A reactor and two chokes, 175 kg together, stand on two cross members in a test cabinet. This is the front one. x is from its middle, depth from its top.

- It rests on seats at two uprights 880 mm apart. M8 screws come from below, 18 and 38 mm from each upright.
- It goes in after the transformer below has been craned into place.
- The wound parts' M8 bolts enter the top at x = -360, -140, 15, 125, 260 and 370, 20 mm behind the front face. They screw into a 30 x 10 mm bar inside.
- Equipment plates lie on the front: M6 screws at x = ±60 and ±410, depth 40. A wiring duct has an M5 screw at x = -13, depth 25.
- Screw ends stand 3 mm out of the plates' backs at x/depth -360.5/32, -290.5/32, 90/36, 380/36 and 112.5/11.5.
- Load: 860 N.
- 200 a year.

This beam has to be removable, carry 860 N and give flat seats on three faces. I saw it from S235 tube, 40 mm deep, 60 mm high, with 4 mm walls. At 878 mm it has 1 mm free at each end, so it can be set between the uprights after the transformer.

With the whole load at mid-span the moment is 860 x 880 / 4 = 189,000 N mm. Across a bolt hole the section modulus is about 10,000 mm³, which gives 19 N/mm².

The 32 mm hollow takes the tapped bar, and six 9 mm holes above it pass the bolts. The seat screws thread into the lower wall, with three turns each. The plates' M6 threads run through both front and rear walls, for 8 mm of thread in all.

Five 9 mm holes in the front wall clear the screw ends, which would otherwise hold the plates off. All holes are made in a jig, and the bearer is powder coated once its bar is welded in.

The model, in build123d:

```python
"""Front shelf bearer. The origin is the middle of the tube: the front face is y = -20 and the top z = 30, so a depth from the top is 30 - z."""

from collections import namedtuple
from build123d import *

SIDES = (-1, 1)
CLEAR = {3: 3.4, 4: 4.5, 5: 5.5, 6: 6.6, 8: 9, 10: 11, 12: 13.5, 16: 17.5}


def grid(xs, ys):
    return [(x, y) for x in xs for y in ys]


def pair(apart, middle=0):
    return (middle - apart / 2, middle + apart / 2)


def row(count, pitch, middle=0):
    return [middle + (k - (count - 1) / 2) * pitch for k in range(count)]


def shifted(points, *origins):
    return [(x + u, y + v) for x, y in origins for u, v in points]


WIDTH = 1000
TUBE, TUBE_R = 60, 2
POST_WALL = 4
SPAN = WIDTH - 2 * TUBE
UPRIGHT = 40
SHELF_Z = 805
SEAT_XS = pair(20, 28)
SHELF_L = SPAN - 2
RAIL_ZS = (1200, 1620)
RISER_X = -13
Core = namedtuple("Core", "limbs limb stack window_w window_h gap coil_h flange wall bolt rod bolt_y")
REACTOR = Core(3, 60, 120, 50, 150, 4, 130, 35, 4, 10, 8, 80)  # 28 turns, 1.7 mH, 64 A
CHOKE = REACTOR._replace(limbs=2)  # 2 x 28 turns, 3.4 mH, 75 A
REACTOR_X, CHOKE_XS = -250, (70, 315)
BAY_X = 235
GEAR_Z = 977
GEAR_H = 444
PLATE_SCREW_XS = pair(350)
GEAR_SCREWS = grid(PLATE_SCREW_XS, pair(GEAR_H - 20))
POLE_PITCH = 35
RESISTOR_HOLES = [(-17.5, -18.5), (17.5, 18.5)]
DC_RESISTOR = (-105, -165)
MAINS_SHIELD_POSTS = [(-178, 174), (-18, 174), (40, 6), *grid(pair(2 * POLE_PITCH, -90.5), [-204])]
BARRIER_SCREWS = grid(pair(290), [-208])
Trunk = namedtuple("Trunk", "length w h screws")  # slotted wiring duct
RISER = Trunk(860, 40, 80, row(3, RAIL_ZS[1] - RAIL_ZS[0]))
FRONT = Rot(90, 0, 0)
RIGHT = Rot(0, 90, 0)
HERE, MIDDLE = Location(), [(0, 0)]
STANDING, CUT = (Align.CENTER, Align.CENTER, Align.MIN), Mode.SUBTRACT


def span(size):
    return sorted(size) if isinstance(size, (tuple, list)) else pair(size)


def block(x, y, z, at=MIDDLE, on=HERE, mode=Mode.ADD):
    (x0, x1), (y0, y1), (z0, z1) = span(x), span(y), span(z)
    with Locations(*[on * Pos(u + x0, v + y0, z0) for u, v in at]):
        Box(x1 - x0, y1 - y0, z1 - z0, align=Align.MIN, mode=mode)


def rounded(x, y, z, radius, at=MIDDLE, on=HERE, mode=Mode.ADD):
    (x0, x1), (y0, y1), (z0, z1) = span(x), span(y), span(z)
    with BuildSketch(Plane(on * Pos((x0 + x1) / 2, (y0 + y1) / 2, z0))) as outline:
        with Locations(*at):
            RectangleRounded(x1 - x0, y1 - y0, radius)
    extrude(outline.sketch, z1 - z0, mode=mode)


def boss(d, z, at=MIDDLE, on=HERE, mode=Mode.ADD):
    z0, z1 = span(z)
    with Locations(*[on * Pos(u, v, z0) for u, v in at]):
        Cylinder(d / 2, z1 - z0, align=STANDING, mode=mode)


def holes(d, z, at=MIDDLE, on=HERE):
    boss(d, z, at, on, CUT)


def tube(w, h, length, wall, on=HERE):
    rounded(w, h, length, TUBE_R, on=on)
    block(w - 2 * wall, h - 2 * wall, length, on=on, mode=CUT)


def cross_tube(deep, high, wall, length=SPAN):
    tube(high, deep, length, wall, RIGHT)


def in_bays(points, z, rail_z, rail_h):
    """Those screws of both bays' plates that fall on a rail, from the rail's middle."""
    return [(x, y) for x, y in shifted(points, *grid(pair(2 * BAY_X), [z - rail_z])) if abs(y) < rail_h / 2]


def shelf_bolts():
    return grid([REACTOR_X + x for x in foot_xs(REACTOR)] + [at + x for at in CHOKE_XS for x in foot_xs(CHOKE)], [0])


def shelf_bearer():
    cross_tube(UPRIGHT, TUBE, POST_WALL, SHELF_L)
    holes(CLEAR[REACTOR.rod], (0, TUBE), shelf_bolts())
    holes(8, (-TUBE, 0), [(side * (SPAN / 2 - x), 0) for side in SIDES for x in SEAT_XS])


def limb_xs(c):
    return row(c.limbs, c.limb + c.window_w)


def foot_xs(c):
    return limb_xs(c)[0], limb_xs(c)[-1]


left, right = grid(pair(2 * BAY_X), [GEAR_Z - SHELF_Z + TUBE / 2])
with BuildPart() as bearer:
    shelf_bearer()
    proud = shifted(MAINS_SHIELD_POSTS[-2:], left) + shifted(BARRIER_SCREWS + shifted(RESISTOR_HOLES[:1], DC_RESISTOR), right)
    holes(CLEAR[8], (0, UPRIGHT), proud, FRONT)  # room for what stands through the plates
    holes(6, UPRIGHT, in_bays(GEAR_SCREWS, GEAR_Z, SHELF_Z - TUBE / 2, TUBE), FRONT)
    holes(5, (0, UPRIGHT), [(RISER_X, RAIL_ZS[0] + RISER.screws[0] - SHELF_Z + TUBE / 2)], FRONT)

result = bearer.part
```
